Needed: one cheek of the fork that holds the fixed end of a bed's backrest or knee actuator. Two cheeks make a fork and each bed has two forks, so 800 cheeks a year.

- The fork stands on the upright face of a 40 x 40 x 2 mm steel cross tube. Datum: the tube's centre.
- Pin centre: 65 mm from the datum, level with it. Pin diameter 12 mm.
- The actuator's eye is 34 mm wide and 28 mm across, and swings a few degrees. Its wider gear housing starts 66 mm beyond the pin.
- The actuator only pushes, with 6 kN shared by two cheeks, within 6 degrees of level.
- The two pin holes must line up.

The push runs almost straight into the tube, so a short flat plate in compression is enough. I cut it by laser from 6 mm S355.

The root is 38 mm high, 1 mm short of the tube's height at top and bottom, and is welded to its face. From there the sides run tangent to a 17 mm radius round the pin. That covers the actuator's 14 mm eye and ends well short of the gear housing.

Each cheek takes 3 kN. On the 38 x 6 mm root that is 13 MPa, and the 6 degree slant adds about 10 in bending. The pin bears on 12 x 6 mm at 42 MPa, which is the highest figure and still low for this steel.

Welding pulls plates out of line, so the two holes are drilled and reamed together to 12 mm afterwards. The program draws that finished size; the laser must cut the hole at 11 mm, or the reamer has nothing left to true up.

The part in build123d (millimetres):

```python
"""Bed anchor. Stands on the face of a deck cross member, whose middle is its origin."""

import math
from build123d import *

BED_ANCHOR_REACH = 65
SQUARE_TUBE = (40, 40, 1.5)  # only the 40 is used here; this cross tube's wall is 2
LUG = 6
SMALL_PIN_D = 12
FORK_R = 17


def outline(corners):
    """A flat face through corners (x, y) or (x, y, radius)."""
    points, runs, edges = [Vector(*c[:2]) for c in corners], [], []
    for k, corner in enumerate(corners):
        here, radius = points[k], corner[2] if len(corner) > 2 else 0
        back, on = (points[k - 1] - here).normalized(), (points[(k + 1) % len(points)] - here).normalized()
        half = math.radians(back.get_angle(on)) / 2
        reach = radius / math.tan(half)
        runs.append((here + back * reach, radius and here + (back + on).normalized() * (radius / math.sin(half) - radius), here + on * reach))
    for (start, middle, end), following in zip(runs, runs[1:] + runs[:1]):
        if isinstance(middle, Vector):
            edges.append(Edge.make_three_point_arc(start, middle, end))
        if (following[0] - end).length > 1e-6:
            edges.append(Edge.make_line(end, following[0]))
    face = Face(Wire(edges))
    return face if face.normal_at().Z > 0 else -face


def tangent(point, centre, radius, side):
    """Where a line from the point touches the circle; side 1 passes with the circle on its left."""
    dx, dy = point[0] - centre[0], point[1] - centre[1]
    angle = math.atan2(dy, dx) + side * math.acos(radius / math.hypot(dx, dy))
    return centre[0] + radius * math.cos(angle), centre[1] + radius * math.sin(angle)


def fork_plate(root, eye):
    """One cheek of a fork, upright in XZ: from the corners at its root out to a round eye for the small pin."""
    with BuildPart() as piece:
        with BuildSketch(Plane.XZ):
            add(outline([*root, tangent(root[-1], eye, FORK_R, 1), tangent(root[0], eye, FORK_R, -1)]))
            with Locations(eye):
                Circle(FORK_R)
                Circle(SMALL_PIN_D / 2, mode=Mode.SUBTRACT)
        extrude(amount=LUG / 2, both=True)
    return piece.part


half = SQUARE_TUBE[0] / 2

result = fork_plate([(half, half - 1), (half, 1 - half)], (BED_ANCHOR_REACH, 0))
```
